On the left side of a robot's forearm, a belt drives the wrist. It needs a closed cover. Measure x forward from the wrist axis, y outward from the forearm's middle, z up, in mm.

- Seat: the forearm's flat side at y 42, from x −165 forward, about 103 high there and 95 at the wrist, ending in a radius of about 48 round the axis. A gasket adds 0.8. Behind x −165 the forearm stands out to y 65 in a shoulder.
- M3 threads at (−158, ±45), (−45, ±43) and (44, 0) in x and z.
- Under it: a housing on the seat round the wrist axis, with a flange 79 across and 4 thick and a body 66 across up to y 62.5; the belt's two pulleys, at x 0 and x −112.5. The rear one is 28 across and reaches y 74; its motor's plate, 46 × 78, has screws up to y 62.
- Keep within y 85, since the forearm folds close to the upper arm. With the elbow folded past 76° of its 80°, the controller bars the turns that would bring the cover against it.
- Dust, oil mist and knocks; taken off to change belt or motor.
- 500 a year, no permanent moulds.

Two limits set the depth: the rear pulley at y 74 and the folding arm at 85. The cover bulges to y 80 with a 3.5 mm wall, so its inside is at 76.5 and passes the pulley by about 2 mm. Toward the rear it tapers into the forearm's own outline.

That shape, without permanent moulds, is a sand casting in A356, faced at the rim. Five bosses of 9.5 mm take the screws, whose heads sit 7 mm above the rim in slots open to the outside.

The front boss is a conflict. Its screw is 44 mm from the wrist axis, so the boss reaches in to 39.25, while the housing's flange reaches out to 39.5. A round relief, 81.5 mm across and 5 deep, is therefore milled round the axis, and clears the flange by 1.25 mm. The cover is then drilled, tumbled and painted.

The part in FreeCAD (millimetres):

```python
"""J5 belt cover. The wrist axis (J5) is at x = 455 here; y and z are the brief's."""

import math
import FreeCAD as App
import Part
from FreeCAD import Vector

FOREARM_LENGTH = 455
Y, Z = Vector(0, 1, 0), Vector(0, 0, 1)
DRAFT = math.tan(math.radians(1.5))
STOCK = 2  # left on cast faces that are machined
GASKET_SET = 0.8
COVER_WALL, COVER_ROOM = 3.5, 1.25  # and its machined room round a reducer
CLEAR, SINK, BOSS = 3.4, 6, 9.5  # for the M3 screws
J5_FLANGE = (79, 4)
FOREARM_EAR_R, FOREARM_SIDE, FOREARM_STEP = 50, 42, 290
FOREARM_SCREWS = [(297, -45), (297, 45), (410, -43), (410, 43), (499, 0)]
FOREARM_SCREW_SEAT = 7
J5_COVER_ROWS = [(235, -58, 58, 62, 3.5), (FOREARM_STEP, -55, 55, 65, 4), (328, -53, 53, 80, 3.4), (370, -51, 51, 80, 3.6), (FOREARM_LENGTH, -50, 50, 80, 3.6)]  # swells over the J5 belt
J5_COVER_HIGH = 39
RIM = FOREARM_SIDE + GASKET_SET


def spline(points, start, end):
    """A cubic spline through points at whole parameters, with the given end derivatives."""
    last = len(points) - 1
    ways, shares = [start], [0]
    for k in range(1, last):
        shares.append(1 / (4 - shares[-1]))
        ways.append(((points[k + 1] - points[k - 1]) * 3 - ways[-1]) * shares[-1])
    ways.append(end)
    for k in range(last - 1, 0, -1):
        ways[k] = ways[k] - ways[k + 1] * shares[k]
    poles = [points[0], points[0] + start * (1 / 3)]
    for k in range(1, last):
        poles.append((points[k] + ways[k] * (1 / 3)) * 2 - (points[k + 1] - ways[k + 1] * (1 / 3)))
    poles += [points[last] - end * (1 / 3), points[last]]
    curve = Part.BSplineCurve()
    curve.buildFromPolesMultsKnots(poles, [4] + [1] * (last - 1) + [4], [float(k) for k in range(last + 1)], False, 3)
    return curve.toShape()


def section(x, low, high, half, power, lean):
    """The outline across a link. Both halves lean in from the parting at y = 0, for draft."""
    mid, tall = (low + high) / 2, (high - low) / 2
    lean = min(lean * half, 0.6 * tall)
    turns = [k * math.pi / 400 for k in range(401)]
    rise = [math.sin(t) ** (2 / power) if 0 < k < 400 else 0 for k, t in enumerate(turns)]
    edges = []
    for side in (1, -1):
        fine = [Vector(x, side * half * r, mid + (tall - lean * r) * math.copysign(abs(math.cos(t)) ** (2 / power), math.cos(t))) for t, r in zip(turns, rise)]
        run = [0]
        for a, b in zip(fine, fine[1:]):
            run.append(run[-1] + (b - a).Length)
        points, i = [fine[0]], 0
        for k in range(1, 14):
            s = run[-1] * k / 14
            while run[i + 1] <= s:
                i += 1
            points.append(fine[i] + (fine[i + 1] - fine[i]) * ((s - run[i]) / (run[i + 1] - run[i])))
        points.append(fine[-1])
        start, end = [Vector(0, way * side * half, -lean).normalize() * (run[-1] / 14) for way in (1, -1)]
        edges.append(spline(points, start, end))
    return Part.Wire(edges)


def closing(row, depth):
    """Rows that close a link round a joint's axis."""
    x, low, high, half, power = row
    mid, tall = (low + high) / 2, (high - low) / 2
    return [(x + depth * math.sqrt(1 - f * f), mid - tall * f, mid + tall * f, half * (1 - (1 - f * f) ** (power / 2)) ** (1 / power), power)
            for f in (0.99, 0.97, 0.93, 0.87, 0.8, 0.7, 0.6, 0.5, 0.4, 0.3, 0.2, 0.12)]


def even(rows, count):
    """Rows at even steps, on curves that never overshoot the given ones."""
    steps = [math.hypot(b[0] - a[0], max(abs(v - u) for u, v in zip(a[1:4], b[1:4]))) for a, b in zip(rows, rows[1:])]
    rates = [[(v - u) / h for u, v in zip(a, b)] for a, b, h in zip(rows, rows[1:], steps)]
    slopes = [rates[0], *([2 * p * q / (p + q) if p * q > 0 else 0 for p, q in zip(a, b)] for a, b in zip(rates, rates[1:])), rates[-1]]
    out = []
    for i in range(count):
        s, k = i * sum(steps) / (count - 1), 0
        while k < len(steps) - 1 and s > steps[k]:
            s, k = s - steps[k], k + 1
        t, h = s / steps[k], steps[k]
        out.append([(1 + 2 * t) * (1 - t) ** 2 * a + t * (1 - t) ** 2 * h * p + t * t * (3 - 2 * t) * b + t * t * (t - 1) * h * q
                    for a, b, p, q in zip(rows[k], rows[k + 1], slopes[k], slopes[k + 1])])
    return out


def body(rows, wall, end, count=26):
    """A smooth solid along x through the rows, its far end rounded over end; with a wall, the room inside it."""
    if wall:
        def slope(k, i):
            before, after = rows[max(k - 1, 0)], rows[min(k + 1, len(rows) - 1)]
            return (after[i] - before[i]) / (after[0] - before[0])
        inner = [(r[0], *(r[i] + way * wall * math.hypot(1, slope(k, i)) for i, way in ((1, 1), (2, -1), (3, -1))), r[4]) for k, r in enumerate(rows)]
    else:
        inner = rows
    stations = even([*inner, *closing(inner[-1], end - wall)], count)
    near = [(stations[max(k - 1, 0)], stations[min(k + 1, count - 1)]) for k in range(count)]
    steep = [min(math.hypot(1, max(abs(b[1] - a[1]), abs(b[2] - a[2])) / (b[0] - a[0])), 4) for a, b in near]
    return Part.makeLoft([section(*r, DRAFT * s) for r, s in zip(stations, steep)], True, False, False, 8)


def cheek(wall):
    """The cover's outside, or with a wall the room in it; both reach past the rim by the stock."""
    x, y = FOREARM_STEP + 0.5 + wall, RIM - STOCK
    points = [Vector(x, y, -100), Vector(600, y, -100), Vector(600, 100, -100), Vector(x + DRAFT * (100 - y), 100, -100)]
    side = Part.Face(Part.makePolygon(points + points[:1])).extrude(Z * 200)
    return body(J5_COVER_ROWS, wall, FOREARM_EAR_R).common(side)


def outward(outer, spots):
    """From each of a cover's screws, square to the nearest part of its edge."""
    edge = min(outer.Faces, key=lambda f: f.CenterOfMass.y).OuterWire
    samples = edge.discretize(Number=201)[:200]
    outs = []
    for spot in spots:
        near = min(samples, key=lambda p: (p - spot).Length)
        part = min(edge.Edges, key=lambda e: e.distToShape(Part.Vertex(near))[0])
        normal = part.tangentAt(part.Curve.parameter(near)).cross(Y).normalize()
        outs.append(normal if normal.dot(near - spot) > 0 else normal * -1)
    return outs


spots = [Vector(x, RIM, z) for x, z in FOREARM_SCREWS]
outer = cheek(0)

# The room inside, less the screw bosses
boss_length = J5_COVER_HIGH + 2 * STOCK
bosses = [Part.makeCone(BOSS / 2, BOSS / 2 + DRAFT * boss_length, boss_length, s - Y * (2 * STOCK), Y) for s in spots]
core = cheek(COVER_WALL).cut(bosses)
dish = outer.cut(core)

# The rim is faced
dish = dish.cut(Part.makeBox(260, 3 * STOCK, 140, Vector(270, RIM - 3 * STOCK, -70)))

# Screw holes
dish = dish.cut([Part.makeCylinder(CLEAR / 2, FOREARM_SCREW_SEAT + 1, s, Y) for s in spots])

# Seats for screw heads that are open toward an edge
seat_high = J5_COVER_HIGH - FOREARM_SCREW_SEAT
slot = Part.makeCylinder(SINK / 2, seat_high).fuse(Part.makeBox(16, SINK, seat_high, Vector(0, -SINK / 2, 0))).removeSplitter()
seats = []
for s, out in zip(spots, outward(outer, spots)):
    place = App.Placement(s + Y * FOREARM_SCREW_SEAT, App.Rotation(out, Y.cross(out), Y, "ZXY"))
    seats.append(slot.transformed(place.toMatrix()))
dish = dish.cut(seats)

# Its screw bosses are machined back from the flange of a reducer or a housing.
flange, high = J5_FLANGE
dish = dish.cut(Part.makeCylinder(flange / 2 + COVER_ROOM, high + 2, Vector(FOREARM_LENGTH, RIM - 1, 0), Y))

result = dish.removeSplitter()
Part.show(result)
```
